Four bell cranks raise the beams of our pallet lift. Each turns on a fixed 17 mm pin that spans a steel channel, and this part is the crank's bearing body.

Measured from the channel's middle, along the pin:
- The channel's walls have their inner faces at ±67 mm.
- Two crank plates, 10 mm thick, are welded to the outside of your part, with their inner faces at ±21.5. Their holes will be cut to suit it.
- A bought plain bush goes into each end: 17 bore, 19 outside, 19 long, with a 1 mm flange of 25 mm diameter that runs against the wall.

The load is 7.5 kN across the pin, shared by both plates. The crank swings 42° at about 10° a second, without grease. We build 400 lifts a year, so 1600 hubs.

A plain tube does everything here, so I saw it from thick-walled S355 tube, 30 mm outside with a 6 mm wall. S355 also welds well to the crank plates.

The length is 131 mm. With two 1 mm flanges that makes 133 between walls 134 apart, so the crank has 1 mm of side play. Bushes at the far ends give it the widest stance and keep it from tilting.

Each plate's 3.75 kN acts 29.5 mm from the middle of the nearest bush. That bends the tube with 111 N m, or 50 MPa on its 2220 mm³. Each bush sees 3750 / (17 x 19) = 12 MPa.

Welding pulls the tube out of round, so the 18 mm bore is drilled out and reamed to 19 only afterwards, right through, to keep both seats in line. A 0.5 mm chamfer at each end leads the bushes in.

The model, in FreeCAD:

```python
"""Crank hub."""

import FreeCAD as App
import Part
from FreeCAD import Vector

PIN_BUSH = 19
CRANK_HUB_D = 30
CRANK_HUB_L = 131


def turned(*profile):
    """Revolves a profile of (radius, z) about Z."""
    points = [Vector(r, 0, z) for r, z in profile]
    face = Part.Face(Part.makePolygon(points + points[:1]))
    return face.revolve(Vector(0, 0, 0), Vector(0, 0, 1), 360)


def make_crank_hub():
    r, bore, half = CRANK_HUB_D / 2, PIN_BUSH / 2, CRANK_HUB_L / 2
    return turned((bore + 0.5, -half), (r, -half), (r, half), (bore + 0.5, half), (bore, half - 0.5), (bore, 0.5 - half))


result = make_crank_hub()
Part.show(result)
```
